This part holds the liquid above the filter disc of a single-use laboratory vacuum filter. The user reads the volume through its wall.

Heights are from the top of the ring it stands on; sizes in mm.

- Capacity 150 mL, with at least 5 of free wall above. Marks from 50 mL in 10 mL steps, within 5%.
- Below: a raised ABS ring, 50.4 to 52.8 diameter, with a meltable ridge 0.35 high on top. The joint is permanent and watertight.
- Inside the ring: a filter disc of 50 diameter, top face at -1.78, open over 44. Shield its cut edge without touching it.
- Outside the ring: two tabs, 60.4 across, top at -3.1.
- Above: a loose lid with pads from 79.8 to 83.0 diameter and centring ribs on 83.0.
- Rim no higher than 55.
- Aqueous samples, radiation sterilising, -20 to +50 °C.
- 500,000 a year.

Reading a volume through the wall calls for a clear plastic. Medical polystyrene is clear and suits water at these temperatures. But polystyrene hardly mixes with ABS in the melt, so its weld to the ring can't be relied on to stay watertight. The part is therefore a clear SAN of a grade for radiation sterilising: it welds to ABS and suits water too. Two polished mould halves form it with 1.2 mm walls.

A straight cup over the disc would need 83 mm of liquid height, so the wall flares at 9.5° to a rim of 82.6 mm. That leaves 0.2 mm of play all round inside the lid's ribs. The brim holds about 191 mL, and the 150 mL mark lies 8.4 mm below it. The floor falls nearly 12° toward the disc, so the last liquid runs in.

The foot has a groove 2.6 mm deep that drops over the ring with 0.2 mm clear each side, and its roof lands on the ring when the ridge has melted. The groove's inner wall is a lip that ends 0.2 mm above the disc's edge.

Scale lines stand 0.1 mm proud, low enough to strip from the mould. Lines alone can't tell the user that the lowest is 50 mL, so the figures 50, 100 and 150 stand beside the long ones, 3 mm high and just as proud. A small rib sits under the step, front and back.

The part in FreeCAD (millimetres):

```python
"""Funnel.

The part is drawn from z = 0 at the underside of its foot, 2.6 below the top of the ring it stands on.
SEAT_Z, RING_Z and FUNNEL_Z are heights in the whole filter; only their differences matter here.
Material: clear SAN of a grade for radiation sterilising, which welds to the ABS ring.
"""

import FreeCAD as App
import Part
from FreeCAD import Vector
from math import degrees, pi, radians, sin, tan

DRAFT = tan(radians(1))
MEMBRANE_D, MEMBRANE_T = 50, 0.12
FLANGE_D = 52.8
SEAT_D, SEAT_Z = MEMBRANE_D + 0.4, 40.6
RING_Z = 42.5  # raised ring; its top is the weld's face and its stop
WALL = 1.2
FLARE = tan(radians(9.5))
FOOT_D, FOOT_H, BOWL_Z = 57.2, 3.1, 4  # the bowl's underside rises from the foot to its corner
GROOVE_H, FOOT_PLAY, FLOOR_T = 2.6, 0.2, 1
LIP_W, LIP_LEAN, LIP_GAP = 1, 0.1, 0.2  # the lip covers the membrane's cut edge and never bears on it
LIP_R = SEAT_D / 2 - FOOT_PLAY - LIP_W
STEP_D, STEP_Z, STEP_RISE, STEP_ROUND = 66, 10.3, 1.3, 3
LEDGE_Z = STEP_Z + 0.8  # the step, inside
CUP_D, FUNNEL_H = 82.8, 49.3  # the cone, carried on to the top
RIM_D, RIM_H = 82.6, 3.4
LUG_W, LUG_H = 0.9, 3.2
MARKS_ML, LONG_MARK_ML = range(50, 151, 10), 50
TICK_LONG, TICK_SHORT = 15, 7
TICK_H, TICK_PROUD = 0.35, 0.1  # hairlines engraved in the mould; they strip off the cone
FIGURE_W, FIGURE_H, FIGURE_LINE, FIGURE_GAP = 1.8, 3, 0.4, 0.8  # figures beside the long lines, as proud as these
FUNNEL_Z = RING_Z - GROOVE_H
LIP_Z = SEAT_Z + MEMBRANE_T + LIP_GAP - FUNNEL_Z
ORIGIN, AXIS = Vector(0, 0, 0), Vector(0, 0, 1)


def half_section(*corners):
    """A face in the XZ plane through corners (x, z) or (x, z, fillet radius)."""
    points = [Vector(c[0], 0, c[1]) for c in corners]
    count = len(points)
    arcs, ends = [], []
    for i, corner in enumerate(corners):
        point = points[i]
        if not corner[2:]:
            arcs.append(None)
            ends.append((point, point))
            continue
        radius = corner[2]
        back = (points[i - 1] - point).normalize()
        ahead = (points[(i + 1) % count] - point).normalize()
        half_angle = back.getAngle(ahead) / 2
        trim = radius / tan(half_angle)
        start, end = point + back * trim, point + ahead * trim
        middle = point + (back + ahead).normalize() * (radius / sin(half_angle) - radius)
        arcs.append(Part.Arc(start, middle, end).toShape())
        ends.append((start, end))
    edges = []
    for i in range(count):
        if arcs[i]:
            edges.append(arcs[i])
        edges.append(Part.LineSegment(ends[i][1], ends[(i + 1) % count][0]).toShape())
    return Part.Face(Part.Wire(edges))


def cup_r(z):
    """Outside radius of the funnel's cone at z above its foot."""
    return CUP_D / 2 - (FUNNEL_H - z) * FLARE


def funnel_room():
    """The inside of the funnel, from the membrane to the rim."""
    corner_z, ledge_top = BOWL_Z + FLOOR_T, LEDGE_Z + STEP_RISE
    step, inner_round = STEP_D / 2 - WALL, STEP_ROUND - WALL
    return half_section(
        (0, LIP_Z), (LIP_R, LIP_Z), (LIP_R + LIP_LEAN, GROOVE_H + FLOOR_T, 1),
        (step - (STEP_Z - corner_z) * FLARE, corner_z, inner_round), (step + (LEDGE_Z - STEP_Z) * FLARE, LEDGE_Z, 1),
        (cup_r(ledge_top) - WALL, ledge_top, inner_round), (CUP_D / 2 - WALL, FUNNEL_H), (0, FUNNEL_H)
    ).revolve(ORIGIN, AXIS, 360)


def mark_heights():
    """{mL: height above the foot}, from the volume of the inside."""
    brim, top = funnel_room().Volume, CUP_D / 2 - WALL
    return {ml: FUNNEL_H - (top - (top**3 - 3 * FLARE * (brim - 1000 * ml) / pi) ** (1 / 3)) / FLARE for ml in MARKS_ML}


def figure(digit, x, z):
    """A 0, 1 or 5 in straight strokes, its lower left corner at (x, z), drawn out through the front wall."""
    wide, high, deep, line = FIGURE_W, FIGURE_H, CUP_D / 2, FIGURE_LINE
    notch = (high - 3 * line) / 2
    gaps = {
        "0": [(line, line, wide - 2 * line, high - 2 * line)],
        "1": [(0, 0, wide - line, high)],
        "5": [(0, line, wide - line, notch), (line, notch + 2 * line, wide - line, notch)],
    }
    solid = Part.makeBox(wide, deep, high, Vector(x, -deep, z))
    for left, low, width, height in gaps[digit]:
        solid = solid.cut(Part.makeBox(width, deep, height, Vector(x + left, -deep, z + low)))
    return solid


lip, groove, rim_z = LIP_R + LIP_W, FLANGE_D / 2 + FOOT_PLAY, FUNNEL_H - RIM_H

# Lip, weld groove, foot, bowl, step, cone and rim
funnel = half_section(
    (0, LIP_Z), (lip - GROOVE_H * DRAFT, LIP_Z, 0.3), (lip, GROOVE_H, 0.15), (groove, GROOVE_H, 0.15), (groove + GROOVE_H * DRAFT, 0, 0.3),
    (FOOT_D / 2 - FOOT_H * DRAFT, 0, 0.7), (FOOT_D / 2, FOOT_H, 0.3), (STEP_D / 2 - (STEP_Z - BOWL_Z) * FLARE, BOWL_Z, STEP_ROUND),
    (STEP_D / 2, STEP_Z), (cup_r(STEP_Z + STEP_RISE), STEP_Z + STEP_RISE, STEP_ROUND), (cup_r(rim_z), rim_z),
    (RIM_D / 2 - RIM_H * DRAFT, rim_z), (RIM_D / 2, FUNNEL_H), (0, FUNNEL_H)
).revolve(ORIGIN, AXIS, 360)

# A small rib under the step, front and back
lug_r, lug_top_r = cup_r(STEP_Z), cup_r(STEP_Z + LUG_H)
lug = half_section(
    (-lug_r, STEP_Z, 0.5), (lug_r, STEP_Z, 0.5), (lug_top_r, STEP_Z + LUG_H), (-lug_top_r, STEP_Z + LUG_H)
).rotated(ORIGIN, AXIS, 90)
funnel = funnel.multiFuse([lug.extrude(Vector(x, 0, 0)) for x in (-LUG_W / 2, LUG_W / 2)]).removeSplitter()
funnel = funnel.cut(funnel_room())

# The scale, front and back
ticks = []
for ml, z in mark_heights().items():
    arc = degrees((TICK_SHORT if ml % LONG_MARK_ML else TICK_LONG) / cup_r(z))
    low, high = z - TICK_H / 2, z + TICK_H / 2
    tick = half_section((cup_r(z) - WALL / 2, z), (cup_r(low), low), (cup_r(z) + TICK_PROUD, z), (cup_r(high), high))
    for side in (90, 270):
        ticks.append(tick.rotated(ORIGIN, AXIS, side - arc / 2).revolve(ORIGIN, AXIS, arc))

# Figures to the right of the long lines, front and back, trimmed to a skin that follows the cone
skin = half_section(
    (cup_r(STEP_Z) - WALL / 2, STEP_Z), (cup_r(STEP_Z) + TICK_PROUD, STEP_Z),
    (cup_r(rim_z) + TICK_PROUD, rim_z), (cup_r(rim_z) - WALL / 2, rim_z)
).revolve(ORIGIN, AXIS, 360)
figures = []
for ml, z in mark_heights().items():
    if ml % LONG_MARK_ML == 0:
        for place, digit in enumerate(str(ml)):
            x = TICK_LONG / 2 + FIGURE_GAP + place * (FIGURE_W + FIGURE_GAP)
            raised = figure(digit, x, z - FIGURE_H / 2).common(skin)
            figures += [raised, raised.rotated(ORIGIN, AXIS, 180)]

result = funnel.multiFuse(ticks + figures)
Part.show(result)
```
